A cam steers a pool cleaner by shifting one end of a drive shaft 4.2 mm; this part links them. Datum: shaft axis when forward, y toward the cam, x outboard from the springs' plane.

- Pocket: 31.7 mm high, y −13.5 to 38.6, x −13 to 13; cover at x 14.3. A 10.9 mm slot continues through its rear wall.
- Stop ribs at y 31.7, 2.5 mm high on the pocket floor.
- Shaft 12 mm, in a ball-shaped bearing of 16 mm diameter, 7 mm wide, at x 10.2; it tilts 1.9°.
- Roller: 5.6 mm bore, 13.4 mm long, axis at y 42.3; cam at x 1 to 8.
- Two springs, 5 mm inside diameter, 12.2 mm above and below the axis, from the front wall; 17.5 mm long at 24 N together.
- Bearing load 133 N if a wheel jams, with a 45 N component toward the cam; cam side push 16 N.
- Gritty water, no grease.
- 20,000 a year.

This part must not cock in its pocket, although the cam pushes it well behind the shaft and partly sideways. Its body is guided over 23.5 mm of length with 0.15 mm of play above and below. The roller's arm is guided as well, in the slot of the rear wall.

Acetal slides in wet plastic without grease. One moulding carries the bearing seat, roller pin and spring pegs.

The seat is a 16.2 mm bore open to the outside, so the bearing drops in. The ball bears on a narrow band of it, so wear under a jammed wheel needs a test. Inboard of it the bore is 13.8 mm, which lets the shaft tilt.

The springs sit on 4.4 mm pegs, equally far above and below the shaft, so they push without twisting. The roller's pin is 5.5 mm. With a wheel jammed the cam carries 24 + 45 = 69 N, which acts 4.5 mm up and bends the pin to about 20 MPa.

The rear face meets the stop ribs after 4.2 mm. Pockets from both sides leave walls and web of about 2.5 mm.

CAD program (build123d, mm):

```python
"""Slide. The shaft's bore is the z axis, x points to the cam, and z = 0 is the plane of the springs."""

import math
from build123d import *

DRAFT = 0.75
FINE_DRAFT = 0.6  # teeth, bores and guides
WALL, LEAD_IN = 2.5, 0.3
PINION_TEETH = 12
IDLER_TEETH = 30
DRIVE_TEETH = 32
OUTER_RING_TEETH = 152
SHIFT = 0.3  # pinions and outer ring plus, inner ring minus
DRIVE_Y = -(OUTER_RING_TEETH - PINION_TEETH) / 2
IDLER_2_Y = DRIVE_Y + (DRIVE_TEETH + IDLER_TEETH) / 2
IDLER_1_Y = IDLER_2_Y + IDLER_TEETH
TURBINE_Y = IDLER_1_Y + (IDLER_TEETH + PINION_TEETH) / 2 + SHIFT
CAM_R = 35
ROLLER_D = 10
ROLLER_PIN = 5.5
ROLLER_Y = TURBINE_Y - CAM_R - ROLLER_D / 2
SLIDE_X0 = 79.3
SLIDE_X = 92
SLIDE_X1 = 105.9
SLIDE_HALF = 15.7
SLIDE_BACK = 27.5
SLIDE_BEARING_X, SLIDE_BEARING_R, SLIDE_BEARING_HALF = 102.2, 8, 3.5
YOKE_R, YOKE_Z = 10, 6  # the slide's ring round that bearing, and where it begins
SLIDE_ARM = 5.3
SPRING_Z = 12.2
SPRING_FITTED = 17.5
POCKET_FRONT = -83.5
HALF_SHAFT_D = 12


def polar(r, degrees):
    return r * math.cos(math.radians(degrees)), r * math.sin(math.radians(degrees))


def outline(*points):
    """A face through points; a pair of points in place of one is an arc through the first to the second."""
    edges, last = [], Vector(points[0])
    for point in (*points[1:], points[0]):
        arc = isinstance(point[0], tuple)
        end = Vector(point[1] if arc else point)
        if (end - last).length > 1e-6:
            edges.append(Edge.make_three_point_arc(last, point[0], end) if arc else Edge.make_line(last, end))
        last = end
    face = Face(Wire(edges))
    return face if face.normal_at().Z > 0 else -face


def disc(r, x=0, y=0):
    return Pos(x, y) * Face(Wire.make_circle(r))


def oblong(x0, x1, y0, y1):
    return outline((x0, y0), (x1, y0), (x1, y1), (x0, y1))


def drafted(face, z0, z1, angle=DRAFT):
    """The face at z0, drawn to z1 with draft: it is smaller there."""
    step, edges = abs(z1 - z0) * math.tan(math.radians(angle)), face.edges()
    if len(edges) == 1:
        r = edges[0].radius
        return Pos(edges[0].arc_center) * turned((0, z0), (r, z0), (r - step, z1), (0, z1))
    if any(edge.geom_type != GeomType.LINE for edge in edges):
        return Solid.extrude_taper(Pos(Z=z0) * (face if z1 > z0 else -face), (0, 0, z1 - z0), angle)
    return drafted_polygon([edge @ 0 for edge in face.outer_wire().order_edges()], z0, z1, step)


def drafted_polygon(points, z0, z1, step):
    """A polygon at z0, drawn to z1, where each of its sides lies further in by step."""
    near = [Vector(*tuple(point)[:2], z0) for point in points]
    sides = [(b - a).normalized() for a, b in zip(near, near[1:] + near[:1])]
    turn = math.copysign(1, sum(a.cross(b).Z for a, b in zip(near, near[1:] + near[:1])))
    normals = [Vector(-side.Y, side.X) * turn for side in sides]
    far = [p + (a + b) * (step / (1 + a.dot(b))) + Vector(0, 0, z1 - z0) for p, a, b in zip(near, normals[-1:] + normals[:-1], normals)]
    walls = [(near[k - 1], near[k], far[k], far[k - 1]) for k in range(len(near))]
    return Solid(Shell([Face(Wire.make_polygon(corners)) for corners in (near, far, *walls)]))


def half_section(*points):
    """The sketch of a round feature, through (r, z) points."""
    return Plane.XZ * outline(*points)


def turned(*points):
    """A body of revolution about z, for cores and other tools."""
    return Solid.revolve(half_section(*points), 360, Axis.Z)


shoulder, nose, stop = POCKET_FRONT + SPRING_FITTED - DRIVE_Y, HALF_SHAFT_D / 2 + 2.7, POCKET_FRONT - DRIVE_Y + 0.5
roller, rib = ROLLER_Y - DRIVE_Y, -math.sqrt(nose**2 - 1.3**2)
bore, seat, floor = HALF_SHAFT_D / 2 + 0.9, SLIDE_BEARING_R + 0.1, SLIDE_BEARING_X - SLIDE_BEARING_HALF - 0.3 - SLIDE_X
foot, top, arm = SLIDE_X0 - SLIDE_X, SLIDE_X1 - SLIDE_X, SLIDE_ARM
plan = outline((SLIDE_BACK, SLIDE_HALF), (shoulder, SLIDE_HALF), (shoulder, nose), (0, nose), (polar(nose, 135), (rib, 1.3)), (stop, 1.3),
               (stop, -1.3), (rib, -1.3),
               (polar(nose, 225), (0, -nose)), (shoulder, -nose), (shoulder, -SLIDE_HALF), (SLIDE_BACK, -SLIDE_HALF))
with BuildSketch() as pocket:
    add(oblong(shoulder + WALL, SLIDE_BACK - WALL, WALL - SLIDE_HALF, SLIDE_HALF - WALL))
    Circle(YOKE_R + 0.2, mode=Mode.SUBTRACT)
with BuildPart() as slide:
    for end in (foot, top):
        add(drafted(plan, 0, end, FINE_DRAFT))
        add(drafted(pocket.face(), end, math.copysign(WALL / 2, end), FINE_DRAFT), mode=Mode.SUBTRACT)
    # The roller's pin stands on a channel-shaped arm.
    for start, r, z0, z1, mode in ((SLIDE_BACK - 1, arm, 0, foot, Mode.ADD), (SLIDE_BACK, arm - 2.2, foot, -WALL, Mode.SUBTRACT)):
        add(drafted(outline((start, r), (start, -r), (roller, -r), ((roller + r, 0), (roller, r))), z0, z1, FINE_DRAFT), mode=mode)
    add(drafted(disc(ROLLER_PIN / 2, roller), 0, top, FINE_DRAFT))
    add(drafted(disc(1.1, roller), top, 2, FINE_DRAFT), mode=Mode.SUBTRACT)
    revolve(half_section((0, 0), (nose - 0.1, 0), (YOKE_R, YOKE_Z), (YOKE_R - 0.1, top), (0, top)))
    revolve(half_section((0, -13), (bore + 0.2, -13), (bore, floor), (seat, floor), (seat + 0.08, top - LEAD_IN), (seat + 0.08 + LEAD_IN, top),
                         (0, top)), mode=Mode.SUBTRACT)
    for y in (-SPRING_Z, SPRING_Z):
        add(Plane.YZ * Pos(y, 0) * turned((0, shoulder + 1), (2.2, shoulder + 1), (2.2, shoulder - 9), (1.5, shoulder - 10), (0, shoulder - 10)))

result = slide.part
```
